- Holds two mast rollers, one above the other, on one side of a lift carriage. Both sides use the same part: 400 a year.
- Datum: the lower roller's axis; the upper lies 288 above it. Each roller's stub has a 25 mm spigot, 19 long, clamped from the inner face.
- Carriage crossbars: rear faces 94 ahead, from 3 below to 199 above, and from 353 to 451 above.
- Each roller pushes fore or aft with 13 kN, 25 outside the plate.
- At the bottom of travel the plate lands on a stop 46 below the datum.
- An inductive switch, its face 48 behind and 279 above at the bottom, must see the plate for the first 325 of lift; range 8 mm.
- At the top, a switch roller 41 behind and 284 above must be pressed in by 2 to 6, and stay free until the last 20 mm.
- A wall stands 60 behind.

The spigot sets the thickness: 19 long, it must end inside the plate for its clamp to work, so the plate is 20. It is plasma-cut S355, welded to the crossbars by its front edge; the 25 mm seats are reamed afterwards, since welding moves them.

The rollers bend it with 13 kN × 35 mm = 455 N m. If the 88 mm joint at the upper bar took all of that, it would see 78 MPa.

The outline does the rest. The lower edge, 46 below the datum, lands on the stop and also leaves the inductive switch after 325 of lift. The rear edge runs 45 behind the axes, 3 mm from that switch. From 290 to 304 above the datum it ramps forward by 8. The top switch therefore stays 4 mm clear until the ramp arrives, and is then pressed in by 4.

The part in FreeCAD (millimetres):

```python
"""Roller plate. Its lower edge lands on the mast's foot, and the ramp in its rear edge presses the limit switch in by 4.

x points forward and y up, from the machine's origin: the lower roller's axis, the brief's datum, is at (-50, 681).
"""

import math

import FreeCAD as App
import Part
from FreeCAD import Vector

BODY_FRONT = -110
MAST_FRONT = 10
MAST_FOOT = 55
MAST_TOP = 2060
MAST_DEEP = MAST_FRONT - BODY_FRONT
MAST_Y = MAST_FRONT - MAST_DEEP / 2
BLOCK_H = 20
LIMIT_Z = 1985
LIMIT_RAMP, LIMIT_OVERRUN = (8, 14), 6  # on the roller plate: depth and length, and how far its foot passes the switch
LIFT_DOWN, LIFT_UP = 580, 1020
RAM_Y = -33
SHEAVE_ROOT = 86
CHAIN_D = 15
CHAIN_R = (SHEAVE_ROOT + CHAIN_D) / 2
CHAIN_OFF = RAM_Y - CHAIN_R - BODY_FRONT  # from the middle of a lift chain's rear run to the wall's plane behind it, and from that of its front run to the crossbars ahead of it
CARRIAGE_HIGH = 1132
CROSSBAR_Y = RAM_Y + CHAIN_R + CHAIN_OFF
ROLLER_PLATE_T = 20
MAST_ROLLER_Z = (681, 969)


def polygon(*corners):
    """A face through corners (x, y) or (x, y, radius)."""
    points = [Vector(c[0], c[1], 0) for c in corners]
    bends = []
    for i, corner in enumerate(corners):
        point = points[i]
        if len(corner) == 2:
            bends.append([point])
            continue
        radius = corner[2]
        back = (points[i - 1] - point).normalize()
        ahead = (points[(i + 1) % len(points)] - point).normalize()
        half = back.getAngle(ahead) / 2
        reach = radius / math.tan(half)
        middle = point + (back + ahead).normalize() * (radius / math.sin(half) - radius)
        bends.append([point + back * reach, middle, point + ahead * reach])
    edges = []
    for i, bend in enumerate(bends):
        edges.append(Part.LineSegment(bends[i - 1][-1], bend[0]).toShape())
        if len(bend) == 3:
            edges.append(Part.Arc(*bend).toShape())
    return Part.Face(Part.Wire(edges))


def holes(diameter, spots):
    """Through holes along z."""
    return [Part.makeCylinder(diameter / 2, ROLLER_PLATE_T, Vector(x, y, 0)) for x, y in spots]


low, high, rear = MAST_FOOT + LIFT_DOWN, MAST_TOP - BLOCK_H - LIFT_UP, MAST_Y - 45
(deep, long), foot = LIMIT_RAMP, LIMIT_Z - LIFT_UP + LIMIT_OVERRUN
part = polygon((rear, low, 10), (CROSSBAR_Y, low, 10), (CROSSBAR_Y, CARRIAGE_HIGH - 10), (-10, CARRIAGE_HIGH - 10, 10), (-42, high, 6), (rear + deep, high, 4),
               (rear + deep, foot + long, 6), (rear, foot, 6)).extrude(Vector(0, 0, ROLLER_PLATE_T))

result = part.cut(holes(25, [(MAST_Y, z) for z in MAST_ROLLER_Z]))
Part.show(result)
```
